Between a plastic valve head and a lapped sapphire disc, three liquid passages have to be sealed from one another and from outside. Positions are from the valve's axis, seen from the front.

- Passages: 1.2 mm diameter on radius 3, at 60, 120 and 270°, in both neighbours.
- The head touches only with raised lands round the passages, 13 mm² in all. The disc is flat and 16 mm across.
- Two 2 mm pins pass through from head to disc, on radius 6 at 195 and 345°.
- Springs press the stack together with 130 N and follow it up as it settles.
- Liquid at up to 7 bar: water-based reagents, dilute acids and alkalis.
- The surrounding bore is 17.8 mm.
- It is replaced with the valve head, by a dealer. 1,500 a year, plus spares.

130 N on 13 mm² is 10 MPa, fourteen times the liquid's 0.7 MPa, so a plain flat gasket will do. PTFE resists the reagents and beds into small marks on the head. It creeps, but the springs follow it.

It is cut from 0.5 mm sheet, 16 across like the disc, which leaves 0.9 to the bore all round. The three passage holes are 1.2, the same as in the neighbours, so there is no step to trap liquid. The pin holes are 2.1, which lets it drop over the pins by hand.

Pins and passages are symmetrical about the vertical, so the gasket may be fitted either side up. The pins are not opposite each other. Half a turn out, the gasket still drops over them, but it sits 3.1 off centre and reaches 2.2 past the wall of the bore. The head then will not go in, so the gasket cannot block the ports unnoticed.

The part in CadQuery (millimetres):

```python
"""Port gasket."""

import math
import cadquery as cq

PORTS = {"out": 60, "in": 120, "common": 270}
PASSAGE_D, PASSAGE_R = 1.2, 3
DISC_D = 16
GASKET_T = 0.5
PIN_D = 2
PIN_R = 6
PIN_AT = (345, 195)  # half a turn round, the gasket would sit off centre; it is the same from either side


def polar(radius, angle):
    return radius * math.cos(math.radians(angle)), radius * math.sin(math.radians(angle))


gasket = (
    cq.Workplane("XY")
    .circle(DISC_D / 2)
    .pushPoints([polar(PASSAGE_R, a) for a in PORTS.values()])
    .circle(PASSAGE_D / 2)
    .pushPoints([polar(PIN_R, a) for a in PIN_AT])
    .circle((PIN_D + 0.1) / 2)
    .extrude(GASKET_T)
)

result = gasket
```
